A towed vehicle's tailplane is tilted by hand on deck, from 10° trailing edge down to 20° up, and then clamped. This piece holds its starboard half to the fin. A matching piece holds the port half on the same two bolts.

Origin: the pivot axis at the fin's mid-plane. x runs aft along the tailplane, y to starboard, z up.

The fin's face is at y 4. It has an M6 pivot bolt at the origin and an M6 clamp bolt 58 mm from it. The clamp bolt lies aft and 10° below the horizontal. The tailplane's underside is at z 16, with M4 screws at x 12 and 44, y 23.

At 4 knots the water loads the whole tailplane with up to 80 N, at most 66 mm behind the pivot. The trim must not slip. Salt water, five a year.

An angle does the job: an upright against the fin and a flange under the tailplane. It is 3 mm 5052-H32, laser-cut and folded once, and hard anodised all over against the sea.

The upright has a 6.2 mm pivot hole and an arc slot 6.4 mm wide at 58 mm radius. As the tailplane tilts, the fixed clamp bolt travels from 0 to 30° below the tailplane's plane, so the slot spans just that. Its ends are the trim stops.

The upright is deep only around the slot, down to z −40, which leaves 7.8 mm of metal below the slot's lower end. Ahead of it the edge rises to z −12.

The water twists the tailplane with at most 80 × 0.066 = 5.3 N·m. With 3 kN in the clamp bolt and a friction of 0.15 on both sides of the fin, the pair holds 2 × 3,000 × 0.15 × 0.058 = 52 N·m.

The flange ends at y 34, with 4.5 mm holes for the M4 screws.

The part in FreeCAD (millimetres):

```python
"""Starboard tail cleat."""

import math

import FreeCAD as App
import Part
from FreeCAD import Vector


def polar(length, angle):
    """A vector in XZ."""
    return Vector(length * math.cos(math.radians(angle)), 0, length * math.sin(math.radians(angle)))


X, Y, Z = Vector(1, 0, 0), Vector(0, 1, 0), Vector(0, 0, 1)
CLEAR = {3: 3.4, 4: 4.5, 5: 5.5, 6: 6.6, 8: 9}
CLEAT_T = 3
FIN_T = 8
TAIL_DOWN = 10
TAIL_UP = 20
TAIL_UNDER = 16
TAIL_SPAN = 300
TAIL_CHORD = 160
TAIL_CLAMP_R = 58
TAIL_CLEAT_SIDE = [(-13, -12), (10, -12), (42, -40), (71, -40), (71, TAIL_UNDER), (-13, TAIL_UNDER)]
TAIL_FLANGE_Y, TAIL_SCREW_X, TAIL_SCREW_Y = 34, (12, 44), 23


def band(x):
    """The section of the bent sheet, in YZ at that x."""
    side, top = FIN_T / 2, TAIL_UNDER
    bend_y, bend_z = side + 2 * CLEAT_T, top - 2 * CLEAT_T
    bottom = bend_z - 55
    inner, outer = CLEAT_T * math.sqrt(0.5), 2 * CLEAT_T * math.sqrt(0.5)
    a = Vector(x, side + CLEAT_T, bottom)
    b = Vector(x, side + CLEAT_T, bend_z)
    c = Vector(x, bend_y, top - CLEAT_T)
    d = Vector(x, TAIL_FLANGE_Y, top - CLEAT_T)
    e = Vector(x, TAIL_FLANGE_Y, top)
    f = Vector(x, bend_y, top)
    g = Vector(x, side, bend_z)
    h = Vector(x, side, bottom)
    return Part.Face(Part.Wire([
        Part.LineSegment(a, b).toShape(),
        Part.Arc(b, Vector(x, bend_y - inner, bend_z + inner), c).toShape(),
        Part.LineSegment(c, d).toShape(),
        Part.LineSegment(d, e).toShape(),
        Part.LineSegment(e, f).toShape(),
        Part.Arc(f, Vector(x, bend_y - outer, bend_z + outer), g).toShape(),
        Part.LineSegment(g, h).toShape(),
        Part.LineSegment(h, a).toShape(),
    ]))


def side_view(points, radius):
    """The outline of a bracket's upright, extruded along Y, with the corners off its flange rounded."""
    corners = [Vector(x, 0, z) for x, z in points]
    block = Part.Face(Part.makePolygon(corners + corners[:1])).extrude(Y * TAIL_SPAN)
    edges = [e for e in block.Edges
             if abs(e.BoundBox.YLength - TAIL_SPAN) < 0.01 and e.CenterOfMass.z < TAIL_UNDER - 0.01]
    return block.makeFillet(radius, edges)


def trim_slots(radius, start, sweep, pivot_d, slot_w):
    """A pivot hole and the arc slot for the clamp bolt, extruded along Y."""
    end, r = start + sweep, slot_w / 2
    pivot = Part.makeCylinder(pivot_d / 2, TAIL_SPAN, Vector(0, 0, 0), Y)
    a, b = polar(radius + r, start), polar(radius + r, end)
    c, d = polar(radius - r, end), polar(radius - r, start)
    slot = Part.Face(Part.Wire([
        Part.Arc(a, polar(radius + r, start + sweep / 2), b).toShape(),
        Part.Arc(b, polar(radius, end) + polar(r, end + 90), c).toShape(),
        Part.Arc(c, polar(radius - r, start + sweep / 2), d).toShape(),
        Part.Arc(d, polar(radius, start) + polar(r, start - 90), a).toShape(),
    ]))
    return [pivot, slot.extrude(Y * TAIL_SPAN)]


cleat = band(-TAIL_CHORD).extrude(X * (2 * TAIL_CHORD))
cleat = cleat.common(side_view(TAIL_CLEAT_SIDE, 5))
for tool in trim_slots(TAIL_CLAMP_R, 360 - TAIL_DOWN - TAIL_UP, TAIL_DOWN + TAIL_UP, 6.2, 6.4):
    cleat = cleat.cut(tool)
for x in TAIL_SCREW_X:
    cleat = cleat.cut(Part.makeCylinder(CLEAR[4] / 2, CLEAT_T, Vector(x, TAIL_SCREW_Y, TAIL_UNDER), -Z))

result = cleat
Part.show(result)
```
